Screw feeders stand in a row under sheet steel hoods. Each hood is one folded sheet that forms the rear wall, the roof and a short front wall. Its ends need closing where hoods face each other.

- Datum: the feeder's axis, x forward, and the base plate's top at z = 0.
- Above its rear foot, the folded sheet reaches from x = -220 to 220 mm and up to z = 434 mm. Its outer bend radius is 4 mm. The front wall ends at z = 310 mm.
- A steel hanger passes 4 mm beyond the sheet's end.
- The hanger's foot crosses the hood's end at x = 17 to 47 mm. With its screw heads it is 18 mm high.
- The feeder's bowl occupies z = 175 to 300 mm and should be covered.
- Hands lift the hood, so no edge may be sharp.
- 80 are needed a year.

This is a flat closing wall, so I cut it by laser from 2 mm DC01 and weld it to the end of the folded sheet. Edges are dressed, and wall and hood are powder coated together. At 2 mm it uses half of the 4 mm in front of the hanger.

The outline follows the fold: 440 mm long, up to 434 mm, with top corners of 4 mm that match the bend.

Only the rear part, from x = -220 to -106 mm, comes down to the base plate. From there forward the wall stops at 182 mm. The hanger's foot passes through this opening. The wall above still covers nearly the whole bowl; only its lowest 7 mm shows.

There are no holes or folds, so the same piece closes either end.

CAD program (CadQuery, mm):

```python
"""Inner side. x and z count from the feeder's axis and the base plate's top, y from the middle of the wall's thickness."""

import cadquery as cq

PANEL_T = 2
FEEDER_HOOD, FEEDER_HOOD_H, FEEDER_OPEN_H = 440, 434, 182

a = FEEDER_HOOD / 2
side = (
    cq.Workplane("XZ")
    .polyline([(-a, 0), (-106, 0), (-106, FEEDER_OPEN_H), (a, FEEDER_OPEN_H), (a, FEEDER_HOOD_H), (-a, FEEDER_HOOD_H)])
    .close()
    .extrude(PANEL_T / 2, both=True)
    .edges("|Y and (not <Z)")
    .fillet(4)
)

result = side
```
